- One of two supports across a drone's fuselage that carry the fuel tank on its tray.
- Datum: centreline at seam height.
- Fuselage shell here: 63 mm half width, 121 mm deep below the seam, wall 1.4 mm.
- Tray: 84 mm wide and 3 mm thick, its underside 101 mm below the datum. The tank on it is 84 mm wide and 84 mm high.
- Cable bundles about 10 mm thick run lengthwise on both sides, 48 mm out and 33 mm below the datum.
- Carbon strips, 6 × 1 mm, run along the bottom of the shell, 28 mm to each side.
- Load: the full tank weighs 1.2 kg. A hard landing at 8 g puts about 50 N on this support.
- It goes in from above. Petrol may splash on it.
- Needed: 12 a year.

The tank's weight has to reach the shell over a wide area, because the wall is only 1.4 mm thick. A flat plate shaped to the hull does this along its whole rim. I cut it by laser from 3 mm birch plywood, which takes adhesive well and isn't softened by petrol.

The plate is a U. Its floor carries the tray across 84 mm, so 50 N gives only 0.2 MPa on the edge. The arms stand 84.4 mm apart and hold tray and tank sideways with 0.2 mm on each side.

They end 44 mm below the seam. That supports 54 mm of the tank's height and stays about 6 mm below the cable bundles.

The outer edge leaves 0.15 mm for adhesive. Two notches in the bottom clear the carbon strips by 0.5 mm. Three round holes, one of 9 mm in the floor and one of 8 mm in each arm, also go through the plate.

CAD program (CadQuery, mm):

```python
"""Tank cradle rear."""

import math
import cadquery as cq

WALL = 1.4
BOND = 0.15
# rows of (station, half width, height, depth), and the fullness of the bottom
CENTRE = (((-995, 5, 11, 11), (-900, 27, 31, 36), (-700, 46, 53, 76), (-400, 60, 72, 110), (-100, 63, 78, 122), (220, 63, 73, 120),
           (450, 52, 58, 108), (580, 40, 47, 92), (668, 28, 38, 66)), 3.3)
PLY = 3
CENTRE_FLOORS = (-250, -114, 55, 215)
LONGERON = (6, 1)
CENTRE_BILGE = 0.45
TANK = (84, 225, 84)
TANK_TRAY_Z = -101
ACROSS = "XZ"  # frames lie across the fuselage
SIDES = (1, -1)


def blend(rows, at):
    """The sizes at one station, on curves through the rows that never overshoot them."""
    k = min(max(sum(r[0] <= at for r in rows) - 1, 0), len(rows) - 2)
    rates = [[(q - p) / (b[0] - a[0]) for p, q in zip(a[1:], b[1:])] for a, b in zip(rows, rows[1:])]
    slopes = [rates[0], *([2 * p * q / (p + q) if p * q > 0 else 0 for p, q in zip(a, b)] for a, b in zip(rates, rates[1:])), rates[-1]]
    h = rows[k + 1][0] - rows[k][0]
    t = (at - rows[k][0]) / h
    return [(1 + 2 * t) * (1 - t) ** 2 * a + t * (1 - t) ** 2 * h * p + t * t * (3 - 2 * t) * b + t * t * (t - 1) * h * q
            for a, b, p, q in zip(rows[k][1:], rows[k + 1][1:], slopes[k], slopes[k + 1])]


def unit_arch(full, count=16):
    """Evenly spaced points on half a superellipse, and their spacing."""
    turns = [k * math.pi / 800 for k in range(801)]
    fine = [(math.copysign(abs(math.cos(t)) ** (2 / full), math.cos(t)), abs(math.sin(t)) ** (2 / full)) for t in turns]
    run = [0]
    for a, b in zip(fine, fine[1:]):
        run.append(run[-1] + math.dist(a, b))
    points = []
    for k in range(1, count):
        s = run[-1] * k / count
        i = sum(r <= s for r in run) - 1
        points.append([p + (q - p) * (s - run[i]) / (run[i + 1] - run[i]) for p, q in zip(fine[i], fine[i + 1])])
    return [(1, 0), *points, (-1, 0)], run[-1] / count


def hull_sizes(hull, y, inset=0.0):
    """Half width, height and depth at y, that far inside the paint."""
    rows, _ = hull
    sizes, ahead = blend(rows, y), blend(rows, y + 1)
    return [s - inset * math.hypot(1, a - s) for s, a in zip(sizes, ahead)]


def hull_height(hull, y, x, inset=0.0):
    """The height of the hull's bottom at x."""
    _, full = hull
    w, _, bottom = hull_sizes(hull, y, inset)
    return -bottom * (1 - abs(x / w) ** full) ** (1 / full)


def longeron_notch(hull, y, out, side, room):
    """The corners of a notch for a longeron at y, with that much room round it."""
    inset, half = WALL + BOND, LONGERON[0] / 2 + room
    w = hull_sizes(hull, y)[0]
    outer, inner = WALL - room, inset + LONGERON[1] + room
    rims = [(-half, outer), (half, outer), (half, inner), (-half, inner)]
    return [(side * (out * w + u), hull_height(hull, y, out * w + u, deep)) for u, deep in rims]


def frame_blank(hull, y, inset, thick=PLY):
    """The room inside a hull's lower half at a frame, from the smaller of its two faces."""
    at = min((y - thick / 2, y + thick / 2), key=lambda v: sum(hull_sizes(hull, v)))
    w, _, bottom = hull_sizes(hull, at, inset)
    _, full = hull
    points, pitch = unit_arch(full)
    return (
        cq.Workplane(ACROSS)
        .spline(
            [(-w * u, -bottom * v) for u, v in points],
            tangents=[(0, -bottom * pitch), (0, bottom * pitch)],
            parameters=list(range(len(points))),
            scale=False,
        )
        .close()
        .extrude(thick / 2, both=True)
    )


def floor_frame(hull, y, level, width, top, ways):
    """A U that carries a tray of that width at that level; ways are (x, z, d) of round holes through it."""
    frame = (
        frame_blank(hull, y, WALL + BOND)
        .cut(cq.Workplane(ACROSS).center(0, top + 100).rect(200, 200).extrude(PLY, both=True))
        .cut(cq.Workplane(ACROSS).center(0, level + 100).rect(width + 0.4, 200).extrude(PLY, both=True))
    )
    for x, z, d in ways:
        frame = frame.cut(cq.Workplane(ACROSS).center(x, z).circle(d / 2).extrude(PLY, both=True))
    for side in SIDES:
        notch = longeron_notch(hull, y, CENTRE_BILGE, side, 0.5)
        frame = frame.cut(cq.Workplane(ACROSS).polyline(notch).close().extrude(PLY, both=True))
    return frame


y = CENTRE_FLOORS[2]

result = floor_frame(CENTRE, y, TANK_TRAY_Z, TANK[0], -44, [(0, -110, 9), (-50, -58, 8), (50, -58, 8)])
```
